The end walls of a flat-packed outdoor storage bench need a right-hand stile, seen from outside. Its outer edge is drawn against a leg by three M6 bolts at 75, 315 and 555 mm above the ground. They lie at mid-thickness, reach 32 mm in, and each screws into a steel cross dowel, 10 in diameter and 12 long, centred 25 mm in. From the other edge come two end rails, 18 thick, with tenons 25 × 8 × 22 centred at 127 and 598.5, and ten slats, 36 × 8, entering by 10, evenly spaced from 175.9 to 552.6. The rails' shoulders are 50 mm from the leg. The stile must clear wet ground and end below the lid at 627. Bolts are tightened by hand to about 1 kN, and owners undo them when they move. Quantity: 12,000 a year.

With the rails' shoulders 50 mm from the leg and the lowest bolt at 75, the stile becomes a 50 × 18 post running from 5 to 626.5 above the ground. It is sawn from acacia, routed, drilled and oiled.

The bolt holes are 7 mm and 34 deep, 2 more than the bolt needs. The slat mortises opposite are 10.5 deep, so 5.5 mm of wood remains where a bolt and a slat meet at the same height.

The cross dowels drop into 10.2 mm holes from the inside face. These are blind, 15 deep, which centres the dowel on the bolt and leaves 3 mm of unbroken wood outside. At 1 kN a dowel presses with 1,000 / (10 × 12 − 38) = 12 MPa across the grain, the 38 mm² being lost to the bolt's hole, so the bolts should be snug and no tighter. Steel threads survive repeated dismantling.

The rail mortises are 23 deep, with 15.4 mm of wood above the top one.

The part in FreeCAD (millimetres):

```python
"""Right stile."""

import FreeCAD as App
import Part
from FreeCAD import Vector

HEIGHT = 645
EASE = 2  # radius on the long edges of all wood
FRAME_W, FRAME_T = 50, 18  # rails, uprights, stiles and lid members
SLAT_W = 36  # slats and battens
FIT = 0.2  # room for glue
TENON_L, TENON_W, TENON_T = 22, 25, 8  # round-edged, so that it fills its mortise
TENON_SET = 3  # at a frame's corner the tenon is set inward, for 15 of wood beyond the mortise
MORTISE_L, MORTISE_DEPTH = TENON_W + FIT, TENON_L + 1
HOUSING_DEPTH = 10.5
HOUSING_L, HOUSING_R = SLAT_W + 0.6, 2.6  # room for the slat to swell
LEAD_IN = 1.5  # chamfer on the tenons' ends and round the slats' mortises
LID_GAP = 0.5  # the hinges hold the shut lid clear of the rim, so that it can't bind
FOOT_R = 3
SLAT_T = 8
GLIDE_H = 5
UNDER_RAIL = 102
SLATS = 10
UNDER_LID = HEIGHT - FRAME_T
RIM = UNDER_LID - LID_GAP
RAIL_Z = (UNDER_RAIL + FRAME_W / 2, RIM - FRAME_W / 2)
MORTISE_Z = (RAIL_Z[0], RAIL_Z[1] - TENON_SET)
OPENING = RAIL_Z[1] - RAIL_Z[0] - FRAME_W
MID_Z = sum(RAIL_Z) / 2
SLAT_PITCH = (OPENING + SLAT_W) / (SLATS + 1)
BOLT_Z = (75, 315, 555)
BOLT_HOLE = 7
BOLT_HOLE_DEPTH = 34
DOWEL_D, DOWEL_L, DOWEL_INSET = 10, 12, 25
DOWEL_HOLE, DOWEL_HOLE_DEPTH = DOWEL_D + FIT, (FRAME_T + DOWEL_L) / 2
DOWEL_Y = FRAME_W / 2 - DOWEL_INSET


def spread(count, pitch, middle=0):
    return [middle + (i - (count - 1) / 2) * pitch for i in range(count)]


SLAT_Z = spread(SLATS, SLAT_PITCH, MID_Z)


def edges_along(shape, axis):
    return [e for e in shape.Edges if e.tangentAt(e.FirstParameter).cross(axis).Length < 1e-6]


def stick(length, width, thickness):
    box = Part.makeBox(length, width, thickness, Vector(0, -width / 2, -thickness / 2))
    return box.makeFillet(EASE, edges_along(box, Vector(1, 0, 0)))


def mortises(y, places):
    r = (TENON_T + FIT) / 2
    a = MORTISE_L / 2 - r
    solids = []
    for x in places:
        outline = Part.Wire([
            Part.LineSegment(Vector(x - a, y, -r), Vector(x + a, y, -r)).toShape(),
            Part.Arc(Vector(x + a, y, -r), Vector(x + a + r, y, 0), Vector(x + a, y, r)).toShape(),
            Part.LineSegment(Vector(x + a, y, r), Vector(x - a, y, r)).toShape(),
            Part.Arc(Vector(x - a, y, r), Vector(x - a - r, y, 0), Vector(x - a, y, -r)).toShape(),
        ])
        solids.append(Part.Face(outline).extrude(Vector(0, -MORTISE_DEPTH, 0)))
    return solids


def housings(y, places):
    width = SLAT_T + FIT
    solids = []
    for x in places:
        corner = Vector(x - HOUSING_L / 2, y - HOUSING_DEPTH, -width / 2)
        box = Part.makeBox(HOUSING_L, HOUSING_DEPTH, width, corner)
        solids.append(box.makeFillet(HOUSING_R, edges_along(box, Vector(0, 1, 0))))
    return solids


def post(width):
    """A leg or stile, with X the height above the ground."""
    inner_edge = width / 2
    box = Part.makeBox(RIM - GLIDE_H, width, FRAME_T, Vector(GLIDE_H, -width / 2, -FRAME_T / 2))
    foot = [e for e in edges_along(box, Vector(0, 0, 1)) if e.CenterOfMass.x < GLIDE_H + 1]
    body = box.makeFillet(FOOT_R, foot).common(stick(HEIGHT, width, FRAME_T))

    body = body.cut(housings(inner_edge, SLAT_Z))
    # the housings' mouths, well inside the eased edges of the wood
    mouths = [
        e for e in body.Edges
        if all(abs(v.Y - inner_edge) < 1e-4 and abs(v.Z) < SLAT_T / 2 + FIT for v in e.Vertexes)
    ]
    body = body.makeChamfer(LEAD_IN, mouths)
    return body.cut(mortises(inner_edge, MORTISE_Z))


bolt_holes = [
    Part.makeCylinder(BOLT_HOLE / 2, BOLT_HOLE_DEPTH, Vector(z, -FRAME_W / 2, 0), Vector(0, 1, 0))
    for z in BOLT_Z
]
dowel_holes = [
    Part.makeCylinder(DOWEL_HOLE / 2, DOWEL_HOLE_DEPTH, Vector(z, -DOWEL_Y, -FRAME_T / 2))
    for z in BOLT_Z
]

result = post(FRAME_W).cut(bolt_holes).cut(dowel_holes)
Part.show(result)
```
